Old people's fingers need something broad to pull on the end of a thin steel lever. It frees the height lock of a walking-training robot's handle.

- The lever's arm is 4.76 mm thick and 5.5 high. It sticks out 20 mm, level, from the side of a casing.
- The fingers pull upward, with up to 100 N, and the arm rises about 5 mm.
- A handle bar 38 mm thick passes above and to the rear. Its axis is 48 mm behind the arm's and 31 mm higher. Keep 25 mm between bar and paddle, also when it is pulled, so that no finger is trapped.
- It must not rub on the casing.
- It is touched and wiped daily, so no sharp edges.
- We need 150 a year.

At 150 a year a part this small isn't worth a mould, so it is printed in PA12 and painted.

The pad is 22 mm along the arm and 30 across it, room for two fingers. I don't centre it. It reaches 24 mm forward of the arm and only 6 to the rear, which keeps it about 30 mm from the handle bar at rest and 28 when pulled. Centred, it would come within about 20 mm when pulled. The price is that a pull in its middle also twists the arm, with 100 N × 9 mm = 0.9 N m.

The arm enters a blind pocket with 0.1 mm of room on each face, for adhesive, and 18 mm of its length is held. Above and below the pocket there is about 2 mm of material, so the whole pad is 9.9 mm thick. Its inner end stops 2 mm from the casing. The corners are rounded to 6 mm, and the edges round its top and underside to 2.

CAD program (build123d, mm):

```python
"""Paddle. The arm points to -x; y is to the rear, z up.

The origin is 60 inward of the arm's tip, midway across its thickness and 28 below its underside. The casing's side is at x = -40.
"""

from build123d import *

LEVER_T = 4.76
LEVER_END = -60
LEVER_ARM = (28, 33.5)
PADDLE, PADDLE_AT, PADDLE_WALL = (22, 30), (-53, -9), 2.2


def block(x0, x1, y0, y1, z0, z1):
    return Solid.make_box(x1 - x0, y1 - y0, z1 - z0, Plane((x0, y0, z0)))


low, high = LEVER_ARM
with BuildPart() as part:
    with BuildSketch(Plane((*PADDLE_AT, low - PADDLE_WALL))):
        RectangleRounded(*PADDLE, 6)
    extrude(amount=high - low + 2 * PADDLE_WALL)
    fillet(part.edges().filter_by(Plane.XY), 2)
    add(block(LEVER_END, 0, -LEVER_T / 2 - 0.1, LEVER_T / 2 + 0.1, low - 0.1, high + 0.1), mode=Mode.SUBTRACT)

result = part.part
```
